Please design the cap that closes the outside of a ward robot's drive wheel and hides its axle screw. We need 2,000 a year.

All distances run outward from the wheel's inner face:
- The plastic hub has a web from 32 to 35 mm. It has four windows at 90°, each 9 mm wide and 2.6 mm deep radially, with the outer edge at radius 50.1 mm.
- The rim's end face is at 41 mm, with a bore of 148 mm.
- Beyond it the tyre forms a round recess, which widens from 153.2 mm at the rim's end face to 153.4 mm at 43 mm.
- The axle screw's head ends at 42.8 mm, on the axis.

The cap may reach 55 mm. It must hold a 25 N pull, yet a technician prises it off with a flat tool, without loosening anything else. It meets door frames, bed legs and disinfectant.

The cap needs no strength of its own, only a grip that lets go on purpose, so it is one ABS moulding with its own snap hooks.

A shallow dome, 153 mm across and 2 mm thick, sits on the rim's end and fills the tyre's recess with a gap of 0.1 mm all round at the rim and 0.3 mm at the tyre's face. Its crown at 47 mm leaves about 2 mm over the screw head.

Four hooks, 8 mm wide and tapering from 1.3 mm thick at the root to 1.2 mm at the tip, pass the windows. Each barb stands out 0.6 mm and must bend in 0.5 mm. Over 9.5 mm of free length the strain is at most 1.5 × 1.3 × 0.5 / 9.5² = 1.1%, which ABS takes repeatedly.

The barbs lead in at 23° and let go at 45°. Bending one takes about 5.6 N; with a friction of 0.3 that makes 10 N of pull a hook, or 42 N in all. Slides in the mould form the barbs. Each hook's root stands out as far as its barb, so that the core can leave.

The edge lies flush on the rim inside the tyre's recess, and if it were plain, a flat tool would find nothing to lift. So it has a notch right through it, 10 mm wide and 4 mm deep radially, in line with a hook. The notch ends at radius 72.5 mm, 1.5 mm inside the rim's bore, so that a blade gets under the dome. A blade 1 mm thick goes in at about 30° to the wheel's face and rests on the tyre; pressed down to 10°, it lifts the edge about 1.5 mm. The nearest hook lets go after 0.6 mm, and the others follow. Disinfectant that enters the notch runs out again when the wheel turns it to the bottom.

The model, in FreeCAD:

```python
"""Hub cap."""

import math
import FreeCAD as App
import Part
from FreeCAD import Vector

TYRE_W = 43
CAP_WALL = 2
RIM_WIDTH = 41
HUB_WEB = 32
CAP_D, CAP_CROWN = 153, 47
NOTCH_W, NOTCH_DEEP = 10, 4  # in the cap's edge, for a flat tool; NOTCH_DEEP: radially, past the rim's bore
HOOKS, HOOK_R, HOOK_W, HOOK_T, BARB = 4, 50, 8, 1.2, 0.6  # the cap's snap hooks; HOOK_R: their outer faces
Z = Vector(0, 0, 1)


def tan(degrees):
    return math.tan(math.radians(degrees))


def outline_of(half):
    """The whole outline from its right half."""
    return [*half, *((-x, y) for x, y in reversed(half) if x)]


def face_of(points):
    return Part.Face(Part.makePolygon([*points, points[0]]))


BARB_Z = HUB_WEB + 0.1 - BARB  # a barb's crest, behind the web


def cap_dome(wall=0.0):
    rim, crown = CAP_D / 2 - wall, CAP_CROWN - wall
    edge_r, edge_z = rim - 0.1, TYRE_W + 0.5 - wall
    top, edge = Vector(0, 0, crown), Vector(edge_r, 0, edge_z)
    # the arc is level at the crown, so its centre is on the axis
    drop = crown - edge_z
    radius = (edge_r**2 + drop**2) / (2 * drop)
    half = math.asin(edge_r / radius) / 2
    middle = Vector(radius * math.sin(half), 0, crown - radius * (1 - math.cos(half)))
    sides = Part.makePolygon([top, Vector(0, 0, RIM_WIDTH), Vector(rim, 0, RIM_WIDTH), edge])
    arc = Part.Arc(edge, middle, top).toShape()
    return Part.Face(Part.Wire([*sides.Edges, arc])).revolve(Vector(0, 0, 0), Z, 360)


def cap_hook():
    """It leads in at 23 degrees and lets go at 45. Its root stands out as far as its barb, so that the core can leave."""
    tip, crest = BARB_Z - 2.6, HOOK_R + BARB
    profile = [(HOOK_R - HOOK_T, tip), (HOOK_R - 0.3, tip), (crest - 0.02, BARB_Z - 0.5), (crest, BARB_Z), (HOOK_R, BARB_Z + BARB), (HOOK_R, RIM_WIDTH), (crest + 0.02, RIM_WIDTH), (crest + 0.1, CAP_CROWN),
               (HOOK_R - HOOK_T - 0.2, CAP_CROWN)]
    hook = face_of([Vector(x, -HOOK_W, z) for x, z in profile]).extrude(Vector(0, 2 * HOOK_W, 0))
    front = outline_of([(HOOK_W / 2 - 0.2, tip), (HOOK_W / 2 + 0.1, CAP_CROWN)])
    return hook.common(face_of([Vector(0, y, z) for y, z in front]).extrude(Vector(CAP_D, 0, 0)))


def notch_outline(z, grow=0.0):
    x = NOTCH_W / 2 + grow
    y0 = CAP_D / 2 - NOTCH_DEEP - grow
    y1 = CAP_D / 2 + NOTCH_DEEP + grow
    return Part.makePolygon([Vector(-x, y0, z), Vector(x, y0, z), Vector(x, y1, z), Vector(-x, y1, z), Vector(-x, y0, z)])


inside = cap_dome(CAP_WALL / 2).fuse(Part.makeCylinder((CAP_D - 4) / 2, RIM_WIDTH)).removeSplitter()
hook = cap_hook().common(inside)
hooks = [hook.rotated(Vector(0, 0, 0), Z, i * 360 / HOOKS) for i in range(HOOKS)]

cap = cap_dome().cut(cap_dome(CAP_WALL))
cap = cap.multiFuse(hooks).removeSplitter()
# the prising notch, in line with a hook
notch = Part.makeLoft([notch_outline(RIM_WIDTH), notch_outline(CAP_CROWN, (CAP_CROWN - RIM_WIDTH) * tan(1))], True, True)
cap = cap.cut(notch).removeSplitter()

result = cap
Part.show(result)
```
